- Closes the free end of a robot's tool beam and guides the gripper's lines past it.
- Beam: welded steel box, 100 mm high and 80 mm wide, 6 mm wall. Datum: its centreline.
- A 15 mm steel pad is welded under the beam, its top 50 mm below the datum. It runs 30 mm past the beam's end and should be tied to that end.
- Gripper and casting hang from the pad: about 30 kg, three times that in a hard stop.
- Two 8 mm hoses and a 5 mm lead run along the beam's top, 64 to 81 mm above the datum, and must not chafe or swing.
- Hot castings and spray close by.
- 1,000 a year.

One plate can do all three jobs, with a rubber bush in its eye for the lines. It is 92 mm wide, so 6 mm stands out on each side of the beam as a ledge for the weld. Its lower edge lies 50 mm below the datum, on the pad, and is welded there. At 15 mm thick it covers half of the pad's overhang and ties it to the beam's end.

The plate rises 48 mm above the beam. A 28 mm eye, centred 72 mm above the datum, takes both hoses and the lead with some room, and leaves 12 mm of metal over it. A bare eye wouldn't keep the lines from chafing or swinging: bundled they are 16 mm across, so they could shift by 12 mm and rub on steel. So a bush of silicone rubber fills the eye, 28 mm outside and 35 mm long, with a hole for each line, 8, 8 and 5 mm, and a slit to each hole. It goes in with the lines, after painting, and stands out 10 mm on each side of the plate. There a cable tie round each end closes it on the lines and keeps it in the eye. The upper corners are rounded to 20 mm, as they stand out where lines and hands pass.

S235 welds to the beam without trouble. The outline and the eye are cut by laser. Tumbling then takes the sharp edge off the eye, so that it doesn't cut the bush, and paint follows the welding.

The model, in CadQuery, is of the plate alone; the bush is a part of its own:

```python
"""Tool end plate. x runs along the beam's centreline, from the robot's flange; y is up."""

import cadquery as cq

BEAM_H = 100
BEAM_END = 495
END_T = 15
HOSE_EYE_Y = 72  # a slit silicone bush fills the eye and holds the lines

result = (
    cq.Workplane("YZ", origin=(BEAM_END, 0, 0))
    .polyline([(-BEAM_H / 2, -46), (98, -46), (98, 46), (-BEAM_H / 2, 46)])
    .close()
    .extrude(END_T)
    .edges("|X and >Y")
    .fillet(20)
    .faces(">X")
    .workplane(origin=(0, HOSE_EYE_Y, 0))
    .hole(28)
)
```
